Some users will tap a slim 50.8 mm can with a clamp whose jaw is made for larger ones. Design the removable piece that fills the difference: it must hold the can 13 to 15 mm further in than the bare jaw does.

Datum is the jaw's centre, +X toward the jaw's middle, z = 0 at mid-width. The jaw's bed is an arc of 36.5 mm radius about (−3.5, 0). Its underside is at z = −10. Round its back runs a rib of 46.5 mm outer radius, from z = −9.5 up to a ledge at z = −2. A pocket in the underside, radius 36 to 40.5 and about 14 mm long, is free for locating.

The can presses with up to 430 N, roughly along X. It goes on and comes off by hand, without tools, many times. Make 100,000 a year in a mould that opens straight.

A crescent 15 mm thick lies in the bed, at the upper end of the range. The can touches its hollow near the middle, and three 2 mm ribs stand behind it. Even if one rib took all 430 N over only 12 mm of its height, it would see 18 MPa, which acetal carries easily.

Acetal also suits the snap, as it bends often without cracking. A 2 mm floor passes under the jaw to an outer wall standing 0.3 mm clear of the rib, and a barb there reaches 0.5 mm over the ledge. It slopes both ways, so a thumb on the crescent pushes the piece off. A window through the floor lets the mould form the barb's underside without a side core.

Four pockets, cut from both faces up to a 2 mm web, keep the thick crescent to even walls. A key of 2.5 × 12.5 mm in the jaw's pocket stops it slipping round.

The model, in CadQuery:

```python
"""Adapter."""

import math

import cadquery as cq

JAW_Z = 10
DRAFT = 1
CELL_R = 0.8
P_IN = 33
P_OUT = 43.5
P_RIB = 46.5
CRADLE_R = 73 / 2
ADAPTER_TOP, ADAPTER_WALL, ADAPTER_PLAY = 4, 2, 0.3
CRESCENT_T, CRESCENT_ANGLE, HORN, HORN_R = 15, 45, (6.5, 24), 3  # with it the 50.8 mm can stands as far out as a 66 mm one
POCKET_ANGLE, POCKET_DEPTH, ADAPTER_RIB = 21, 11, 2
FLANGE_IN, FLANGE_ANGLE, FLANGE_TOP = P_RIB + ADAPTER_PLAY, 28, 2
FLOOR_T, BARB, BARB_ANGLE, WINDOW = 2, 0.5, 7, 1.5
BARB_Z = (-2.5, -1, -0.5, 1.5)  # foot, land and head: it slopes both ways, so a thumb on the crescent pushes the adapter off
KEY = (2.5, 12.5, 2.5)  # stands in a pocket of the jaw, so that the adapter can't slip round it


def turned(points, angle):
    """A profile in (r, z), turned about the Z axis evenly to both sides."""
    solid = cq.Workplane("XZ").polyline(points).close().revolve(angle, (0, 0, 0), (0, 1, 0))
    return solid.rotate((0, 0, 0), (0, 0, 1), -angle / 2)


def drafted(plan, z, length, way):
    """The plan, drawn from height z up (way 1) or down (-1), with draft."""
    outline = plan.moved(cq.Location((0, 0, z)))
    return cq.Workplane("XY", origin=(0, 0, z)).add(outline).toPending().extrude(way * length, taper=DRAFT)


def drafted_sector(r_in, r_out, z, length, way):
    """A piece of a ring, as wide as the flange, from height z up (way 1) or down (-1), with draft."""
    end, slope = z + way * length, length * math.tan(math.radians(DRAFT))
    ring = turned([(r_in, z), (r_out, z), (r_out - slope, end), (r_in + slope, end)], 2 * FLANGE_ANGLE + 20)
    reach = 2 * r_out
    half = reach * math.tan(math.radians(FLANGE_ANGLE))
    wedge = cq.Workplane("XY").polyline([(0, 0), (reach, -half), (reach, half)]).close().val()
    return ring.intersect(drafted(wedge, z, length, way))


def barb_window():
    """The room under the adapter's barb, through its floor."""
    bottom = -JAW_Z - FLOOR_T
    return turned([(FLANGE_IN - WINDOW - 0.6, bottom), (FLANGE_IN + 0.3, bottom), (FLANGE_IN + 0.1, BARB_Z[0]), (P_RIB - BARB, BARB_Z[1]),
                   (FLANGE_IN - WINDOW, BARB_Z[1])], 2 * BARB_ANGLE + 1)


def meet(line, circle):
    """Where a line (point, unit direction) leaves a circle (x of its centre, radius)."""
    (px, py), (dx, dy) = line
    x, r = circle
    along = (px - x) * dx + py * dy
    t = -along + math.sqrt(along**2 - (px - x) ** 2 - py**2 + r**2)
    return px + t * dx, py + t * dy


def halfway(p, q, circle):
    """The middle of the circle's arc from p to q."""
    x, r = circle
    angle = (math.atan2(p[1], p[0] - x) + math.atan2(q[1], q[0] - x)) / 2
    return x + r * math.cos(angle), r * math.sin(angle)


def pocket_outline(low, high, inner, outer):
    """The outline of a pocket between two lines and two circles, with round corners."""
    a, b, c, d = meet(low, inner), meet(low, outer), meet(high, outer), meet(high, inner)
    outline = (
        cq.Workplane("XY")
        .moveTo(*a)
        .lineTo(*b)
        .threePointArc(halfway(b, c, outer), c)
        .lineTo(*d)
        .threePointArc(halfway(d, a, inner), a)
        .close()
        .val()
    )
    at_horn = [v for v in outline.Vertices() if abs(v.Y) > HORN[1] - 7]
    if at_horn:
        outline = outline.fillet2D(HORN_R - ADAPTER_WALL, at_horn)
    return outline.fillet2D(CELL_R, [v for v in outline.Vertices() if abs(v.Y) < HORN[1] - 7])


bottom = -JAW_Z - FLOOR_T
horns = [(HORN[0], side * HORN[1]) for side in (1, -1)]
arc_x = P_IN - CRADLE_R + CRADLE_R * math.cos(math.radians(CRESCENT_ANGLE))
arc_y = CRADLE_R * math.sin(math.radians(CRESCENT_ANGLE))
crescent = (
    cq.Workplane("XY")
    .moveTo(arc_x, -arc_y)
    .threePointArc((P_IN, 0), (arc_x, arc_y))
    .lineTo(*horns[0])
    .threePointArc((P_IN - CRESCENT_T, 0), horns[1])
    .close()
    .val()
)
crescent = crescent.fillet2D(HORN_R, crescent.Vertices())

# the ribs between the pockets point at the centre of the cradle's arc
sagitta = P_IN - CRESCENT_T - HORN[0]
cradle_x = P_IN - CRESCENT_T - (sagitta**2 + HORN[1] ** 2) / (2 * sagitta)
inner = (cradle_x, P_IN - CRESCENT_T - cradle_x + ADAPTER_WALL)
outer = (P_IN - CRADLE_R, CRADLE_R - ADAPTER_WALL)

# the pockets' sides, from one horn to the other
horn_length = math.hypot(arc_x - HORN[0], arc_y - HORN[1])
ux, uy = (arc_x - HORN[0]) / horn_length, (arc_y - HORN[1]) / horn_length
low_horn, high_horn = [
    ((HORN[0] + ADAPTER_WALL * uy, side * (HORN[1] - ADAPTER_WALL * ux)), (ux, side * uy)) for side in (-1, 1)
]
rib_sides = []
for k in (-1, 0, 1):
    c, s = math.cos(math.radians(k * POCKET_ANGLE)), math.sin(math.radians(k * POCKET_ANGLE))
    for half in (-ADAPTER_RIB / 2, ADAPTER_RIB / 2):
        rib_sides.append(((cradle_x - half * s, half * c), (c, s)))
sides = [low_horn, *rib_sides, high_horn]
pockets = [pocket_outline(low, high, inner, outer) for low, high in zip(sides[::2], sides[1::2])]

floor = drafted_sector(P_IN - 1, FLANGE_IN + ADAPTER_WALL, -JAW_Z, FLOOR_T, -1)
flange = drafted_sector(FLANGE_IN, FLANGE_IN + ADAPTER_WALL, -JAW_Z, JAW_Z + FLANGE_TOP, 1)

adapter = (
    drafted(crescent, -JAW_Z, JAW_Z + ADAPTER_TOP, 1)
    .union(drafted(crescent, -JAW_Z, FLOOR_T, -1))
    .union(floor)
    .union(flange)
)
for pocket in pockets:  # from both sides, up to a web
    adapter = adapter.cut(drafted(pocket, ADAPTER_TOP, POCKET_DEPTH, -1))
    adapter = adapter.cut(drafted(pocket, bottom, ADAPTER_TOP - bottom - POCKET_DEPTH - ADAPTER_RIB, 1))

# the barb rides on and off over the jaw's rib
barb = turned(list(zip((FLANGE_IN + 1, P_RIB - BARB, P_RIB - BARB, FLANGE_IN + 1), (BARB_Z[0], BARB_Z[0], *BARB_Z[2:]))), 2 * BARB_ANGLE)
key = cq.Workplane("XY", origin=((P_IN + P_OUT) / 2 - 0.2, 0, -JAW_Z)).box(*KEY, centered=(True, True, False))
adapter = adapter.union(barb).cut(barb_window()).union(key)

result = adapter
```
